A cable chain, 250 mm wide and 60 mm thick, comes down beside a welding gantry's lifting column and ends there, and its loose lines must be gathered into two hoses of up to 38 mm that leave downward, 190 mm apart. Only the welding robot's two cables, 16 and 12 mm thick, leave at the back, through a slot 50 mm high under the closing plate. Design the housing for this crossover, open at the back and bottom for separate closing plates; the chain's outer face bolts to it with two M6 × 12 screws, 120 mm apart across the chain and 35 mm above its end. The chain's centreline runs 445 mm from the column's axis, and passing parts need everything within 227 mm of that axis. A 200 × 100 mm arm from the column, 200 mm high and lying 145 to 245 mm behind the chain's outer face, holds the housing's side, hoses and chain load it with about 300 N, spatter flies up at it from the welding below, and 40 are needed a year.

Three walls from one sheet are enough here, so I fold a U from 3 mm S235, with the chain's end screwed to the inside of its web. The screws pass 3 mm of sheet and keep 9 mm of thread in the chain.

The U is 290 mm wide, which leaves 17 mm beside the chain on each side. Its inner wall is then 300 mm from the column's axis, well clear of the passing parts. It is 235 mm deep, so the lines can swing from the chain's flat row to the middle, where the hoses leave. The column's arm stands out 13 mm past the side's rear edge, so it can be welded to the side only along its top, bottom and front. That is enough: 300 N at 145 mm from the side make 44 Nm, or about 220 N on each of the top and bottom welds.

The height is 495 mm, with the two 6.6 mm holes 335 mm above the bottom. The 300 mm that remain below the chain's end let lines lying side by side draw together into round bundles without a sharp bend. The spatter from below meets the bottom closing plate first, and the solid web and sides take what flies past it. The top stays open round the chain, which is safe only because no welding is done above it. The cut edges at top and bottom are broken by 0.4 mm, because cables are threaded past them. So are the sides' rear edges, because their lowest 50 mm stay bare beside the slot for the robot's cables, where a sharp edge could cut a cable's jacket or a fitter's hand. Above the slot, 2.2 mm of each edge's 3 mm still bear the closing plate.

The model, in build123d:

```python
"""Chain box.

z runs up from its bottom edge, x = 0 is the chain's centreline, 445 mm from the column's axis, and y runs from the web's outer face to the open back.
BOX_LOW and LIFT_CHAIN_END are heights on the column; only their difference counts here.
"""

from collections import namedtuple
from build123d import *

EDGE_BREAK, HAND_HOLE = 0.4, 105
BOX_W = 290
BOX_D = 235
BOX_H = 495
BOX_T = 3
BOX_LOW = -735
LIFT_CHAIN_END = -400
CLEAR = {3: 3.4, 4: 4.5, 5: 5.5, 6: 6.6, 8: 9, 10: 11, 12: 13.5, 16: 18, 20: 22}
X, Y, Z = Vector(1, 0, 0), Vector(0, 1, 0), Vector(0, 0, 1)
CENTRE = [(0, 0)]


def spaced(count, pitch):
    return [(k - (count - 1) / 2) * pitch for k in range(count)]


def grid(dx, dy, about=CENTRE, nx=2, ny=2):
    return [(x + a, y + b) for x, y in about for a in spaced(nx, dx) for b in spaced(ny, dy)]


LUG_PITCH = 120
CHAIN_SCREWS = grid(0, LUG_PITCH, nx=1)


def facing(way, x=0, y=0, z=0):
    """The plane through a point that looks along an axis."""
    return Plane((x, y, z), x_dir=Y if abs(way.X) else X, z_dir=way)


def boss(d, start, end, spots=CENTRE, on=Plane.XY, mode=Mode.ADD, taper=0):
    with BuildSketch(on.offset(start)) as sketch:
        with Locations(*spots):
            Circle(d / 2)
    extrude(sketch.sketch, amount=end - start, dir=on.z_dir, taper=taper, mode=mode)


def bore(d, start, end, spots=CENTRE, on=Plane.XY, taper=0):
    boss(d, start, end, spots, on, Mode.SUBTRACT, taper)


def handled(face):
    """A face's outline and its large openings."""
    return [wire for wire in face.wires() if max(wire.bounding_box().size) > HAND_HOLE]


def break_edges(plate, size=EDGE_BREAK):
    """Breaks the cut edges round a piece's top and bottom faces."""
    chamfer([edge for face in plate.faces().filter_by(Axis.Z) for wire in handled(face) for edge in wire.edges()], size)


def break_lips(tray):
    """Breaks the cut edges along both lips of a folded U."""
    chamfer(tray.edges().filter_by(Axis.Z).group_by(Axis.Y)[-1], EDGE_BREAK)


Fold = namedtuple("Fold", "corners t r width")


def fold_side(fold, inset):
    """The corners of a folded sheet's section, inset from its outside, which lies to the right as the corners run."""
    points = [Vector(*p) for p in fold.corners]
    normals = [Z.cross((b - a).normalized()) for a, b in zip(points, points[1:])]
    return [p + (a + b) * (inset / (1 + a.dot(b))) for p, a, b in zip(points, normals[:1] + normals, normals + normals[-1:])]


def folded(fold):
    """Sheet with parallel bends, all to the left, along z."""
    outside, inside = fold_side(fold, 0), fold_side(fold, fold.t)
    with BuildSketch() as sketch:
        with BuildLine():
            FilletPolyline(*outside, radius=fold.r + fold.t)
            FilletPolyline(*inside, radius=fold.r)
            Line(outside[0], inside[0])
            Line(outside[-1], inside[-1])
        make_face()
    extrude(sketch.sketch, amount=fold.width, dir=Z)


def channel(w, h, t, length):
    """A folded U, open toward +y."""
    return Fold([(-w / 2, h), (-w / 2, 0), (w / 2, 0), (w / 2, h)], t, 1.5 * t, length)


CHAIN_BOX = channel(BOX_W, BOX_D, BOX_T, BOX_H)

with BuildPart() as box:
    folded(CHAIN_BOX)
    break_edges(box)
    break_lips(box)  # the robot's cables pass their lowest 50 mm
    bore(CLEAR[6], 0, BOX_T, [(y, x) for x, y in CHAIN_SCREWS], facing(Y, z=LIFT_CHAIN_END - BOX_LOW))

result = box.part
```
